A servo motor turns a robot on its base through a spur stage and a 45 to 1 reducer behind it. This is the gear on the motor's shaft.

- Datum: the shaft's shoulder, 40 mm across, which lies flush with the motor's still front face.
- The shaft is 35 mm across and ends 74 mm from the datum. It has a 10 × 8 × 56 mm key (DIN 6885) and an M12 thread in its end, for a screw with a 46 mm disc.
- The mating wheel has 100 teeth of module 2.5 (20°), from 50 to 75 mm from the datum, with its axis 156.25 mm away. The ratio is 1 to 4.
- The gear goes in with the motor through an 84 mm hole.
- Torque 68 N m at peak, reversing, up to 3,000 rpm, in grease.
- Make 200 a year, without axial play on the shaft.

With 25 teeth the pitch diameter is 62.5 mm and the tips are at 67.5 mm, which passes the 84 mm hole. The root circle is 56.25 mm, so 6.7 mm of steel remains over the keyway's corners. The peak tooth force is 68 / 0.03125 = 2,180 N, or about 100 MPa of bending on 25 mm of contact. Each of its teeth meshes four times as often as one of the wheel's, so it is case-hardened 16MnCr5 with ground flanks and bore.

The teeth run from 48 to 75 mm, 2 mm past the wheel on the motor's side, so a wheel that sits slightly toward the motor keeps its full contact.

A 54 mm hub carries them out from the motor. Its first 2 mm narrow to 39.5 mm, so that it bears on the turning shoulder alone and clears the still face. At 75 mm it is 1 mm longer than the shaft, and the end disc therefore clamps the gear, not the shaft.

The part in build123d (millimetres):

```python
"""J1 pinion."""

import math
from typing import NamedTuple
from build123d import *

HUB_GAP = 2  # from the face of a motor to the hub on its shaft
PITCH = {3: 0.5, 4: 0.7, 5: 0.8, 6: 1, 8: 1.25, 10: 1.5, 12: 1.75, 16: 2, 20: 2.5, 24: 3}
TAP_DRILL = {3: 2.5, 4: 3.3, 5: 4.2, 6: 5, 8: 6.8, 10: 8.5, 12: 10.2, 16: 14, 20: 17.5, 24: 21}
CUT = Mode.SUBTRACT


def polar(radius, angle):
    return radius * math.cos(math.radians(angle)), radius * math.sin(math.radians(angle))


def around(count, circle, start=0, group=1, step=0):
    """Places at even steps round a circle; with a group, so many stand about each, step degrees apart."""
    return [polar(circle / 2, start + k * 360 / count + (n - (group - 1) / 2) * step) for k in range(count) for n in range(group)]


def outline(points, plane=Plane.XY):
    """A sketch through the points (x, y) or (x, y, corner radius)."""
    area = sum(a[0] * b[1] - a[1] * b[0] for a, b in zip(points, points[1:] + points[:1]))
    with BuildSketch(plane) as sketch:
        Polygon(*[p[:2] for p in (points if area > 0 else points[::-1])], align=None)
        for x, y, *radius in points:
            if radius:
                fillet(sketch.vertices().sort_by_distance((x, y, 0))[0], radius[0])
    return sketch.sketch


def oblong(x0, x1, y0, y1, *radii):
    """The corners of a rectangle, with one radius, or with four from (x0, y0) on."""
    points = [(x0, y0), (x1, y0), (x1, y1), (x0, y1)]
    return [(*p, r) for p, r in zip(points, radii * 4)] if radii else points


def disc(d, plane):
    with BuildSketch(plane) as sketch:
        Circle(d / 2)
    return sketch.sketch


def turned(profile, plane=Plane.XY, mode=Mode.ADD):
    """Revolves the outline (diameter, height) or (diameter, height, corner radius) about the plane's normal."""
    section = Plane(plane.origin, x_dir=plane.x_dir, z_dir=-plane.y_dir)
    revolve(outline([(d / 2, *rest) for d, *rest in profile], section), Axis(plane.origin, plane.z_dir), mode=mode)


def spun(profile, plane, spots=((0, 0),)):
    """The room that a turning tool of this outline takes at each spot."""
    with BuildPart() as room:
        turned(profile)
    return [room.part.moved(plane.location * Pos(*spot)) for spot in spots]


def sunk(sketch, depth):
    with BuildPart() as room:
        extrude(sketch, depth)
    return [room.part]


class Holes(NamedTuple):
    """Drilled holes; "tap": d is the thread, with three pitches of tap drill below it; "ream": H7; sink: a counterbore (d, depth).
    fine: a pitch other than the coarse one; through: how deep the tap drill goes, if further."""
    name: str
    plane: Plane
    spots: list
    d: float
    depth: float
    kind: str = "drill"
    sink: tuple = ()
    fine: float = 0
    through: float = 0

    @property
    def drilled(self):
        return self.through or self.depth + (3 * PITCH[self.d] if self.kind == "tap" else 0)

    @property
    def drill(self):
        if self.kind == "tap":
            return self.d - self.fine if self.fine else TAP_DRILL[self.d]
        return self.d - (0.2 if self.d < 13 else 0.5) * (self.kind == "ream")

    def rooms(self):
        pilot = [(self.drill, -self.drilled), (self.drill, -self.depth)] if self.kind == "tap" else []
        mouth = [(self.d, -self.sink[1]), (self.sink[0], -self.sink[1]), (self.sink[0], 0.5)] if self.sink else [(self.d, 0.5)]
        point = 0.3 * self.drill if self.through else 0
        return spun([(0, -self.drilled - point), *pilot, (self.d, -self.depth), *mouth, (0, 0.5)], self.plane, self.spots)


class Keyway(NamedTuple):
    """DIN 6885, on +x; to: from the axis to its floor."""
    width: float
    to: float
    length: float

    def rooms(self):
        return sunk(outline(oblong(0, self.to, -self.width / 2, self.width / 2), Plane.XY.offset(-1)), self.length + 2)


def cut(*features):
    """Takes faces and bores away first, then holes."""
    for holes in (False, True):
        if rooms := [room for feature in features if isinstance(feature, Holes) == holes for room in feature.rooms()]:
            add(rooms, mode=CUT)


class Turning(NamedTuple):
    """A round piece from z = 0 up: its outside and its bore as steps (diameter, length), with a chamfer on every edge that stands out, but for teeth."""
    outside: list
    bore: list = []
    edge: float = 1
    teeth: "Gear" = None

    @property
    def length(self):
        return sum(length for _, length in self.outside)

    def contour(self, inside=False):
        steps, z, points = self.bore if inside else self.outside, 0, []
        sign = -1 if inside else 1
        for k, (d, length) in enumerate(steps):
            free = [(not 0 <= n < len(steps) or sign * (d - steps[n][0]) > 2 * self.edge) and not (self.teeth and d == self.teeth.tip) for n in (k - 1, k + 1)]
            broken = d - 2 * sign * self.edge
            points += [(broken, z), (d, z + self.edge)] if free[0] else [(d, z)]
            z += length
            points += [(d, z - self.edge), (broken, z)] if free[1] else [(d, z)]
        return points


class Gear(NamedTuple):
    """Spur teeth, 20 degrees, with one tooth on +x. Their flanks are ground to DIN 6 after hardening, by a gear maker; they are drawn at their finished size"""
    module: float
    teeth: int
    z0: float
    z1: float
    backlash: float = 0.04

    tip = property(lambda self: self.module * (self.teeth + 2))
    rim = property(lambda self: self.module * (self.teeth - 4))

    def sketch(self):
        pitch_r, step = self.module * self.teeth / 2, 360 / self.teeth
        base_r, root_r, tip_r = pitch_r * math.cos(math.radians(20)), pitch_r - 1.25 * self.module, self.tip / 2
        involute = lambda r: math.degrees(math.tan(a := math.acos(min(base_r / r, 1))) - a)
        half = lambda r: math.degrees((math.pi * self.module - 2 * self.backlash) / (4 * pitch_r)) + involute(pitch_r) - involute(r)
        start = max(base_r, root_r + 0.4 * self.module)
        flank = [(r, half(r)) for r in (start, 0.6 * start + 0.4 * tip_r, tip_r)]
        foot, edges = (root_r, min(half(start) + 0.07 * step, 0.46 * step)), []
        for k in range(self.teeth):
            rise, fall = ([polar(r, k * step + side * a) for r, a in (foot, *flank)] for side in (-1, 1))
            edges += [Edge.make_line(*rise[:2]), Edge.make_three_point_arc(*rise[1:]), Edge.make_line(rise[3], fall[3]), Edge.make_three_point_arc(*fall[:0:-1]),
                      Edge.make_line(fall[1], fall[0]), Edge.make_line(fall[0], polar(root_r, (k + 1) * step - foot[1]))]
        return Plane.XY.offset(self.z0) * Face(Wire(edges))


def round_piece(turning, *features):
    teeth = turning.teeth
    outside = [(teeth.rim if teeth and d == teeth.tip else d, z) for d, z in turning.contour()]
    with BuildPart() as piece:
        turned(outside + (turning.contour(True) or [(0, 0), (0, turning.length)])[::-1])
        cut(*features)
        if teeth:
            extrude(teeth.sketch() - disc(teeth.rim, Plane.XY.offset(teeth.z0)), teeth.z1 - teeth.z0, dir=(0, 0, 1))
    return piece.part


class Motor(NamedTuple):
    """An AC servo: flange face on z = 0, 5 mm behind the shaft's shoulder; shaft up, plugs on +y."""
    title: str
    frame: float
    length: float
    plug: float  # the power plug, from the tail
    kg: float

    def pick(self, large, small):
        return large if self.frame == 180 else small

    flange = property(lambda self: self.pick(20, 12))
    pilot = property(lambda self: self.pick(114.3, 110))
    screw = property(lambda self: self.pick(12, 8))
    spots = property(lambda self: around(4, self.pick(200, 145), 45))
    shaft = property(lambda self: self.pick(35, 22))
    shaft_length = property(lambda self: self.pick(79, 48))
    nose = property(lambda self: self.shaft + 4.5)  # of a hub: it bears on the shaft's shoulder alone
    key = property(lambda self: self.pick((10, 8, 56), (6, 6, 32)))  # DIN 6885: width, height, length
    key_depth = property(lambda self: self.pick(5, 3.5))
    plug_height = property(lambda self: self.pick(44, 38))
    power_at = property(lambda self: Vector(0, self.frame / 2 + self.plug_height / 2, self.plug - self.length))
    encoder_at = property(lambda self: Vector(0, self.frame / 2 + 8, 28 - self.length))
    # from the flange back: front bearing, winding, rear bearing, brake, encoder
    stack = property(lambda self: [-self.length * share for share in (0.03, 0.09, 0.62, 0.68, 0.7, 0.83, 0.86, 0.94)])


MAIN_MOTOR = Motor("AC servo motor 7 kW 400 V, 45 N m, to 3000 rpm, frame 180, shaft 35 x 79 with oil seal, 24 V brake 50 N m, absolute encoder, IP65", 180, 400, 145, 44)
MAIN_KEYWAY = Keyway(10, 20.8, 75)
J1_PINION_TEETH = Gear(2.5, 25, 48, MAIN_KEYWAY.length)
J1_PINION = Turning([(MAIN_MOTOR.nose, HUB_GAP), (54, J1_PINION_TEETH.z0 - HUB_GAP), (J1_PINION_TEETH.tip, 27)], [(MAIN_MOTOR.shaft, MAIN_KEYWAY.length)], 0.5, J1_PINION_TEETH)


def point(place):
    return [round(v, 3) for v in place.position]


result = round_piece(J1_PINION, MAIN_KEYWAY)
```
